Needed: the end piece by which a glass-handling fork is bolted to a robot's tool face. A stainless tube, 120 mm outside with a 5 mm wall, leaves it square and on centre, and carries the fork.

The tool face is the datum. It has a centring recess, 100 mm across and 8 mm deep, six M10 threads on a 160 mm circle, from 0° every 60°, and a 10 mm dowel on that circle at 90°, standing out 10 mm. At 270°, 71.5 mm from the centre, a 6 mm service pin must pass straight through to zero the robot. The face's rim is 200 mm across, and the piece shouldn't overhang it.

Fork and glass load the joint with 620 N m, twice that in a hard stop. Cleanroom, wiped with alcohol. 300 a year.

Since the tube is stainless, 304 for the flange lets the two be welded and left unpainted. It is a turned ring, 190 mm across and 12 mm thick.

A spigot of 99.95 mm, 6 mm long, centres it in the recess without touching bottom. On the other side a recess of 120.4 mm, 2 mm deep, holds the tube on centre for welding. An 80 mm bore runs through the middle.

The screw heads, 16 mm across, begin 12 mm outside the tube, which leaves room for weld and driver. In a hard stop each screw takes about 4 × 1,240 / (6 × 0.16) = 5.2 kN, which an M10 carries easily. The service pin's hole is 7 mm and lies 8 mm outside the tube, so the weld must stay smaller than that.

Welding pulls the flange a little. The 10.1 mm dowel hole, which sets the fork's angle, is therefore reamed afterwards.

CAD program (CadQuery, mm):

```python
"""Adapter flange."""

import math
import cadquery as cq

ZEROING = dict(A1=0, A2=-90, A3=90, A4=0, A5=-120, A6=0)       # the robot's axis angles, in degrees, at which the service pin goes in
PLAY = 0.1                           # on the diameter of the dowel hole; the spigot has half of it
SEAT_LEAD = 1                        # chamfers on seats and spigots
CLEAR = {3: 3.4, 4: 4.5, 5: 5.5, 6: 6.6, 8: 9, 10: 11, 12: 13.5, 16: 17.5, 24: 25}
GAUGE_PIN = 6                        # the service pin that zeroes the axes

CASE_PCD = 143
CASE_PINS = (90, 270)                # a case's two pin holes: for its dowel, and for the gauge pin
FLANGE_D = 190
FLANGE_PCD = 160
FLANGE_BORE = 100
ADAPTER_D = 120
ADAPTER_T = 12
ADAPTER_SPIGOT = 6
ADAPTER_BORE = 80
TUBE_SUNK = 2


def polar(r, angle):
    return r * math.cos(math.radians(angle)), r * math.sin(math.radians(angle))


A6_ZERO = polar(CASE_PCD / 2, CASE_PINS[1] - ZEROING["A6"])
TOOL_DOWEL = polar(FLANGE_PCD / 2, 90)

bore_r = ADAPTER_BORE / 2
spigot_r = (FLANGE_BORE - PLAY / 2) / 2
flange_r = FLANGE_D / 2
tube_r = ADAPTER_D / 2 + 0.2

ADAPTER_FLANGE = [
    (bore_r, -ADAPTER_SPIGOT),
    (spigot_r - SEAT_LEAD, -ADAPTER_SPIGOT),
    (spigot_r, -ADAPTER_SPIGOT + SEAT_LEAD),
    (spigot_r, 0),
    (flange_r, 0),
    (flange_r, ADAPTER_T - SEAT_LEAD),
    (flange_r - SEAT_LEAD, ADAPTER_T),
    (tube_r, ADAPTER_T),
    (tube_r, ADAPTER_T - TUBE_SUNK),
    (bore_r, ADAPTER_T - TUBE_SUNK),
]

body = cq.Workplane("XZ").polyline(ADAPTER_FLANGE).close().revolve(360, (0, 0, 0), (0, 1, 0))

result = (
    body.copyWorkplane(cq.Workplane("XY", origin=(0, 0, ADAPTER_T)))
    # tool screws
    .polarArray(FLANGE_PCD / 2, 0, 360, 6)
    .hole(CLEAR[10])
    # gauge pin
    .pushPoints([A6_ZERO])
    .hole(GAUGE_PIN + 1)
    # dowel
    .pushPoints([TOOL_DOWEL])
    .hole(10 + PLAY)
)
```
